A light solar car for schools needs wheels that pupils fit with two spanners.

- The axle is 4 mm steel with M4 thread on its last 20 mm. A flat, 1.5 mm from the axis, runs 12 mm in from the end.
- An M4 nut with a 10 mm flange sits inside the wheel, 4.5 mm high. An M4 lock nut, 5 mm high, sits outside.
- The flat's inner end has to set the wheel's place.
- The axle's centre should ride 25 to 30 mm above the floor.
- One wheel may carry 26 N when a hand leans on the car, and 0.05 N m when it is spun.
- Smooth floors and dry playgrounds. The motor is very weak, so weight counts.
- Yearly need: 12,000.

Twelve thousand identical round pieces justify a mould, and HDPE is light, tough and cheap. The wheel is 52 mm across, so the axle rides at 26 mm, near the low end of the range: a smaller wheel gives the weak motor more push.

Weight is kept down by a thin disc, 2.8 mm at its outer groove and 3 mm at its inner one, that sweeps up to a 7.5 mm wide tread. The hub is 4.8 mm thick and flat on both faces for the nuts.

The bore is 4.15 mm with a flat that matches the axle's, so the weak motor's drive does not depend on how hard a child tightens the nuts. A spin by hand does: the flat is cut across the axle's thread, and little more than the crests reaches its edges. All 0.05 N m on one wheel would peak there at about 45 MPa, over HDPE's limit of 25, so the nuts must be tight. 50 N between them holds 0.06 N m by friction (0.2 on two faces, 3 mm from the axis), and a spanner gives several times that. The bore's flat meets the step on the axle and stops the wheel there; a conical mouth helps it on.

The mould parts 2.3 mm from the inner face, where the tread is widest, with 1° of draft beyond.

The part in build123d (millimetres):

```python
"""Wheel. z = 0 is the plain inner face. The tread is widest at the mould's parting."""

from math import radians, tan
from build123d import *

DRAFT, LEAD_IN = 1, 0.3  # on moulded pieces, and at the mouths of bores
WHEEL_D, WHEEL_W, WHEEL_WEB = 52, 7.5, 2.8
RIM_R, LIP_R, LIP_EDGE = 18, 23, 1.5  # from RIM_R the face sweeps up to the tyre's lip
RIB_R = (10, 14)  # a round groove runs on each side of the rib
HUB_R, HUB_H, BOSS_R, BOSS_H = 6.5, 4, 8, 0.8
AXLE_D = 4
AXLE_FLAT = 1.5
HUB_PLAY, WHEEL_PARTING = 0.15, 2.3
HUB_BORE = AXLE_D + HUB_PLAY
BASE = (Align.CENTER, Align.CENTER, Align.MIN)

r = WHEEL_D / 2
tread_end = (r - (WHEEL_W - WHEEL_PARTING) * tan(radians(DRAFT)), WHEEL_W)
with BuildPart() as wheel:
    with BuildSketch(Plane.XZ) as section:
        with BuildLine():
            Polyline((r - WHEEL_PARTING, 0), (BOSS_R + 2 * BOSS_H, 0), (BOSS_R, -BOSS_H), (0, -BOSS_H), (0, HUB_H), (HUB_R, HUB_H))
            ThreePointArc((HUB_R, HUB_H), ((HUB_R + RIB_R[0]) / 2, WHEEL_WEB), (RIB_R[0], HUB_H))
            Line((RIB_R[0], HUB_H), (RIB_R[1], HUB_H))
            ThreePointArc((RIB_R[1], HUB_H), ((RIB_R[1] + RIM_R) / 2, WHEEL_WEB), (RIM_R, HUB_H))
            TangentArc((RIM_R, HUB_H), (LIP_R, WHEEL_W), tangent=(1, 0))
            Polyline((LIP_R, WHEEL_W), tread_end, (r, WHEEL_PARTING))
            RadiusArc((r, WHEEL_PARTING), (r - WHEEL_PARTING, 0), WHEEL_PARTING)
        make_face()
        fillet(section.vertices().group_by(Axis.Y)[-1], LIP_EDGE)
    revolve(axis=Axis.Z)
    with BuildSketch():
        Circle(HUB_BORE / 2)
        with Locations((0, AXLE_FLAT + HUB_PLAY / 2)):
            Rectangle(AXLE_D, AXLE_D, align=(Align.CENTER, Align.MIN), mode=Mode.SUBTRACT)
    extrude(amount=WHEEL_W, both=True, mode=Mode.SUBTRACT)
    with Locations((0, 0, -BOSS_H)):
        Cone(HUB_BORE / 2 + LEAD_IN, AXLE_FLAT, HUB_BORE / 2 + LEAD_IN - AXLE_FLAT, align=BASE, mode=Mode.SUBTRACT)

result = wheel.part
```
